On top of a vehicle's scissor lift, this part carries a steel deck with 600 kg on it, which in the worst case bears on one line across the middle. From its centre, in mm with the front at −y: the deck lies on top and takes M8 screws at (±132, ±172), and its two M10 lifting eyes may reach through at (0, ±197); underneath, two guide rails 15 wide and 140 long run lengthwise at x ±105 about y −147, each with three M4 screws 60 apart, and must be parallel; two lugs at y 155, from x 89 to 149 on each side, have M8 threads at x 101 and 125. The scissors support it at y 155 and, through the rails, at y −162 when down, it must stay within 500 × 660, and 200 are needed a year.

A flat deck above and flat seats below call for a plate: S235, 10 mm thick, laser cut to 300 × 444 mm and drilled.

The rails decide the accuracy. Each lies in a seat milled 1 mm deep, and both seats are cut in one set-up. A seat is 24 mm wide, and the 15 mm rail is pushed against its inner wall, so the walls make the rails parallel and the screws only hold them. The seats stay free of paint.

A window of 140 × 290 mm saves 3.1 kg and leaves a strip 80 mm wide on each side. With the whole load on one line, the strips see 5,900 N × 317 mm / 4 / 2,667 mm³ = 175 MPa, under the steel's 235 even without the deck's help. The lugs' screws are countersunk so that the deck lies flat, and 12 mm holes clear the lifting eyes.

The model, in CadQuery:

```python
"""Lift table."""

import cadquery as cq

DECK_SCREWS = [(x, y) for x in (-132, 132) for y in (-172, 172)]
LIFTING_HOLES = [(0, -197), (0, 197)]  # clearance for the M10 lifting eyes, which screw into the deck
TABLE_SEAT_DEPTH = 1
GUIDE_SEAT_W = 24
SEAT_CORNER = 9
ARM_T = 15
FIXED_Y = 155
BUSH_FLANGE_T = 1.5
ARM_PITCH = ARM_T + BUSH_FLANGE_T + 0.5  # each arm has 0.5 of end play
INNER_X = 132  # the inner arms' bars end here
OUTER_X = INNER_X + ARM_PITCH
GUIDE_W = 15
GUIDE_L = 140
GUIDE_PITCH = 60
GUIDE_Y = -147
GUIDE_HEAD_X = 105
TABLE_W, TABLE_L, TABLE_T = 300, 444, 10
TABLE_LUG_SCREWS = (24, 48)  # from the lug's outer end
CLEARANCE = {3: 3.4, 4: 4.5, 5: 5.5, 6: 6.6, 8: 9, 10: 11, 16: 17.5}  # ISO 273 medium
SINK = 2.24  # ISO 10642 head over thread diameter
SIDES = (1, -1)

TABLE_SEATS = [(s * (GUIDE_HEAD_X + (GUIDE_SEAT_W - GUIDE_W) / 2), GUIDE_Y) for s in SIDES]
TABLE_SEAT_HOLES = [(s * GUIDE_HEAD_X, GUIDE_Y + k * GUIDE_PITCH) for s in SIDES for k in (-1, 0, 1)]
LUG_HOLES = [(s * (OUTER_X - x), FIXED_Y) for s in SIDES for x in TABLE_LUG_SCREWS]

opening = (
    cq.Workplane("XY")
    .center(0, -10)
    .rect(140, 290)
    .extrude(TABLE_T)
    .edges("|Z")
    .fillet(30)
)

seats = (
    cq.Workplane("XY")
    .pushPoints(TABLE_SEATS)
    .rect(GUIDE_SEAT_W, GUIDE_L + 2 * SEAT_CORNER)
    .extrude(TABLE_SEAT_DEPTH)
    .edges("|Z")
    .fillet(SEAT_CORNER)
)

table = (
    cq.Workplane("XY")
    .rect(TABLE_W, TABLE_L)
    .extrude(TABLE_T)
    .edges("|Z")
    .fillet(15)
    .cut(opening)
    .cut(seats)
    .faces(">Z")
    .workplane(origin=(0, 0, 0))
    .pushPoints(LIFTING_HOLES)
    .hole(12)
    .pushPoints(DECK_SCREWS)
    .hole(8)
    .pushPoints(TABLE_SEAT_HOLES)
    .hole(4)
    .pushPoints(LUG_HOLES)
    .cskHole(CLEARANCE[8], round(SINK * 8 + 0.05, 1), 90)
)

result = table
```
